A warm, dark plate reader needs a self-closing flap over its port, flush in a recess 185.2 x 38.3 mm that starts 6.8 mm below the hinge axis. Below the flap this recess is bounded only by the 2.5 mm thick front wall, and is open behind it. From that axis and the recess's middle, the front face lies 5.5 mm forward, 2 mm pins enter from both sides to x = ±77.5, and a collar with a 124.6 x 24 mm opening, centred 26.5 mm left and 16.5 mm up, ends 2.5 mm behind. A flat drawer nose 118 mm wide, its underside 6.5 mm up, pushes the flap down by about 90 degrees and slides out over it, against a 6.4 mm long torsion spring on the right pin that hooks in 10.2 mm up; a 6 x 2 x 2 mm magnet at x = 60, 26.7 mm up, reports it shut, and 1,000 are needed a year.

The flap must shut out light and also serve as a track for the drawer. It is a shallow tray, 184 x 36 x 8 mm, injection moulded in PC-ABS with a 2.5 mm face and rim, and painted black inside against light.

A frame of 121 x 20.8 mm on its back reaches 3 mm into the port's collar, so light has to turn corners to get past. The drawer's nose, 118 mm wide, is narrower than the inside of this frame, 118.6 mm, and could drop in and catch. Two runners as high as the frame, 96 mm apart, carry the nose across. 

Each pin passes through the rim and an inner knuckle, with a stop behind its tip. The 2.1 mm pin bores and the 0.8 mm hole for the spring's hook run across the mould's pull, so they are drilled afterwards. Folding down, the lower front edge reaches 7.0 mm below the hinge axis, and the recess ends at 6.8 mm, but only in the 2.5 mm front wall. The nearest corner of that wall lies 3.0 mm forward of the axis and 6.8 mm below it, so 7.4 mm away, and the edge clears it by 0.4 mm.

CAD program (CadQuery, mm):

```python
"""Door. x = 0 is the recess's middle and y = 0 the front face; y runs to the rear and z up. The hinge axis lies at y = 5.5, z = 54.5."""

from math import cos, radians, sin
import cadquery as cq


def span(size, middle=0):
    return middle - size / 2, middle + size / 2


WALL = 2.5
ROOT_R = 0.6
DRAFT = 1
DOOR_W, DOOR_H, DOOR_T, DOOR_Z = 184, 36, 8, 67.5
PORT_X = -26.5
PORT_Z = 71
RING_W, RING_H, RING_Y, RUNNER_X, DIVIDER_X, KNUCKLE_X = 121, 20.8, 11, 48, 38, (79, 81.5)
HINGE_Y = 5.5
HINGE_Z = 54.5
PIN_BORE = 2.1
PIN_STOP = (75.8, 77.3)
COIL_R = 2
DOOR_LEG = 10
DOOR_TILT = 15
HOOK_D = 0.8
HOOK_AT = (HINGE_Y + COIL_R * cos(radians(DOOR_TILT)) - DOOR_LEG * sin(radians(DOOR_TILT)),
           HINGE_Z + COIL_R * sin(radians(DOOR_TILT)) + DOOR_LEG * cos(radians(DOOR_TILT)))


def pad(y, x, z, radius, depth, taper=0):
    """A rounded rectangle between limits at y, extruded to the front (to the back if depth < 0); it narrows by taper."""
    plane = cq.Plane(origin=(sum(x) / 2, y, sum(z) / 2), xDir=(1, 0, 0), normal=(0, -1 if depth > 0 else 1, 0))
    shape = cq.Sketch().rect(abs(x[1] - x[0]), abs(z[1] - z[0]))
    if radius:
        shape = shape.vertices().fillet(radius)
    return cq.Workplane(plane).placeSketch(shape).extrude(abs(depth), taper=taper)


def floor_edges(x, z):
    """Selects the edges on the door's inner floor between limits."""
    return cq.selectors.BoxSelector((x[0], WALL - 0.1, z[0]), (x[1], WALL + 0.1, z[1]))


drilled = True

inner, ring_z = span(DOOR_H - 2 * WALL, DOOR_Z), span(RING_H, PORT_Z)

door = pad(DOOR_T, span(DOOR_W), span(DOOR_H, DOOR_Z), 1.5, DOOR_T, DRAFT)
door = door.faces("<Y").edges().fillet(0.8)
for x in ((WALL - DOOR_W / 2, DIVIDER_X - 0.7), (DIVIDER_X + 0.7, DOOR_W / 2 - WALL)):
    door = door.cut(pad(DOOR_T, x, inner, 1, DOOR_T - WALL, DRAFT))
door = door.edges(floor_edges(span(DOOR_W), span(DOOR_H, DOOR_Z))).fillet(ROOT_R)

for s in (-1, 1):
    for ends in (KNUCKLE_X, PIN_STOP):
        door = door.union(
            pad(WALL, [s * x for x in ends], (inner[0] - 1, HINGE_Z + 2.6), 0, WALL - DOOR_T, DRAFT))

# light trap, which the carrier pushes
trap_x, trap_z = span(RING_W - 2.4, PORT_X), span(RING_H - 2.4, PORT_Z)
door = door.union(pad(WALL, span(RING_W, PORT_X), ring_z, 2.5, WALL - RING_Y, DRAFT))
door = door.cut(pad(RING_Y, trap_x, trap_z, 1.3, RING_Y - WALL, DRAFT))
door = door.edges(floor_edges(trap_x, trap_z)).fillet(ROOT_R)

for k in range(4):  # zigzag ribs
    rib = (
        cq.Workplane("XY")
        .box(35, 3, 1.2)
        .rotate((0, 0, 0), (0, 1, 0), 32 * (-1) ** k)
        .translate((PORT_X + (k - 1.5) * (RING_W - 3) / 4, WALL + 3 / 2, PORT_Z))
    )
    door = door.union(rib)

for s in (-1, 1):  # runners, on which the carrier's nose slides across the trap
    door = door.union(
        pad(WALL, span(1.3, PORT_X + s * RUNNER_X), span(RING_H - 1.2, PORT_Z), 0, WALL - RING_Y, DRAFT))

if drilled:
    for s in (-1, 1):
        door = door.cut(
            cq.Workplane("YZ", origin=(s * DOOR_W / 2, HINGE_Y, HINGE_Z))
            .circle(PIN_BORE / 2)
            .extrude(-s * (DOOR_W / 2 - KNUCKLE_X[0]))
        )
    # for the spring's hook
    door = door.cut(cq.Workplane("YZ", origin=(DOOR_W / 2, *HOOK_AT)).circle(HOOK_D / 2).extrude(-3))

result = door
```
